A spinning wheel throws soft foam rings by friction, squeezing them against a fixed guide. This is its gripping surface.

- Core: polycarbonate rim, 92 mm across and 25.4 mm wide, with a ridge 0.8 mm high round its middle.
- The guide's face is 305 mm from the wheel's axis. A 356 mm ring should be squeezed to about 254 mm.
- Speed up to 5,310 rpm in either direction, torque up to 1.44 N m.
- The foam must not be cut or torn, even when the wheel slips on it.
- Dry, indoors.
- 1,600 a year.

Guide distance less gap leaves a radius of 305 - 254 = 51 mm. I make it 50.8 mm, a tread about 4.8 mm thick.

Soft foam wraps itself round the wheel, so grip comes from the material and not from a pattern. Blocks or grooves would only tear the foam when the wheel slips. The surface is therefore plain, and both edges are rounded to 1.5 mm.

TPU is injected round the core. At full speed the rim moves at 28 m/s, and the tread pulls on itself with density × speed², 1,200 × 28² = 0.9 MPa. That is small against this material's strength, so it won't burst. A loose tread would still lift: at a stiffness of about 20 MPa it stretches by 5%, or some 2 mm in radius. The bond keeps it down, and has to hold only 1,200 × 0.0048 × 28² / 0.05 = 0.09 MPa, where TPU injected onto clean polycarbonate holds well over 1 MPa. The peak torque is only about 31 N at the bond, and the tread closes round the ridge, which stops it moving sideways.

From the middle the surface falls by 1 degree to each side, so the mould can open there.

The part in build123d (millimetres):

```python
"""Launcher wheel tread."""

import math
from functools import cache
from build123d import *

IN = 25.4
RIM_RIDGE = 0.8
DRAFT = 1
SHOOTER_R = 2 * IN
SHOOTER_W = IN
SHOOTER_RIM_R = 46


def outline(*corners):
    """A face through corners (x, y) or (x, y, radius), facing +z."""
    if sum(a[0] * b[1] - b[0] * a[1] for a, b in zip(corners, corners[1:] + corners[:1])) < 0:
        corners = corners[::-1]
    with BuildSketch() as face:
        Polygon(*[c[:2] for c in corners], align=None)
        for x, y, radius in [c for c in corners if len(c) > 2]:
            fillet(face.vertices().sort_by_distance((x, y, 0))[0], radius)
    return face.sketch


def lean(height, degrees=DRAFT):
    return height * math.tan(math.radians(degrees))


def rim_seat(r, width):
    """The outside of a wheel's rim, (r, z), with the ridge that keys the tread."""
    half = [(r + RIM_RIDGE, 0), (r + RIM_RIDGE - lean(1.5), 1.5), (r, 2.5), (r - lean(width / 2), width / 2)]
    return [(a, -z) for a, z in half[:0:-1]] + half


@cache
def make_launcher_tread():
    edge = SHOOTER_R - lean(SHOOTER_W / 2)
    with BuildPart() as tread:
        revolve(Plane.XZ * outline(*rim_seat(SHOOTER_RIM_R, SHOOTER_W), (edge, SHOOTER_W / 2, 1.5), (SHOOTER_R, 0), (edge, -SHOOTER_W / 2, 1.5)), Axis.Z)
    return tread.part


result = make_launcher_tread()
```
